- Job: the upper housing of a cornet valve. It surrounds the return spring and carries the screwed top cap.
- Datum: the shoulder of the valve casing below, with z upward on the valve's axis.
- The casing is 21 mm outside. Above its shoulder a spigot of 19.14 mm diameter rises 6 mm.
- The top cap seats at z = 42 mm. Its male thread is M20 x 0.75 and reaches 6 mm down.
- A guide 18.6 mm across must pass down through the housing to the casing.
- Neighbouring valves stand 25 mm away, with small spacers between the housings.
- Braces to the bell and mouthpipe sit on the outside at about z = 25 mm. The worst one presses 272 N downward, 25 mm off the axis.
- Breath moisture, oil and hand sweat.
- 9,000 a year.

This is a thin round housing with a fine thread, so I turn it from free-cutting brass, C360. It is buffed and lacquered outside.

The bore is 19.2 mm. It slips over the casing's spigot with 0.06 mm for solder and passes the 18.6 mm guide. The lower end is 21 mm outside, flush with the casing. That would leave only 0.5 mm around an M20 thread, so the outside widens to 22 mm by z = 17 mm. The wall at the thread is then 1 mm, and 3 mm remains between neighbours for the spacers.

The thread bore is 7.5 mm deep for a 6 mm cap spigot, so the cap seats on the rim before it reaches the bottom.

The brace load bends the lower end with 272 x 25 = 6,800 N·mm. A 21 by 19.2 mm tube has a section modulus of 274 mm³, giving 25 MPa. Two raised rings decorate the lower end.

The model, in CadQuery:

```python
"""Baluster. Here z = 0 lies 54 mm below the casing's shoulder, on the valve's axis: the foot is at z = 54."""

import math

import cadquery as cq

CASING = 21
BALUSTER = 22
BALUSTER_BORE = 19.2
BALUSTER_FOOT = 54
BALUSTER_TOP = 96
CAP_THREAD = 20
TOP_TAP = 7.5

r, z = CASING / 2, BALUSTER_FOOT
bulge = 1.8 - math.sqrt(1.8**2 - 1.2**2)  # height of a 2.4 wide bead of radius 1.8

baluster = (
    cq.Workplane("XZ")
    .moveTo(BALUSTER_BORE / 2, z)
    .lineTo(r, z)
    .lineTo(r, z + 0.4)
    .threePointArc((r + bulge, z + 1.6), (r, z + 2.8))
    .lineTo(r, z + 3.4)
    .threePointArc((r + bulge, z + 4.6), (r, z + 5.8))
    .lineTo(r, z + 7)
    .lineTo(BALUSTER / 2, z + 17)
    .lineTo(BALUSTER / 2, BALUSTER_TOP)
    .lineTo(BALUSTER_BORE / 2, BALUSTER_TOP)
    .close()
    .revolve(360, (0, 0), (0, 1))
)
baluster = baluster.cut(
    cq.Workplane("XY", origin=(0, 0, BALUSTER_TOP - TOP_TAP)).circle(CAP_THREAD / 2).extrude(30)
)

result = baluster
```
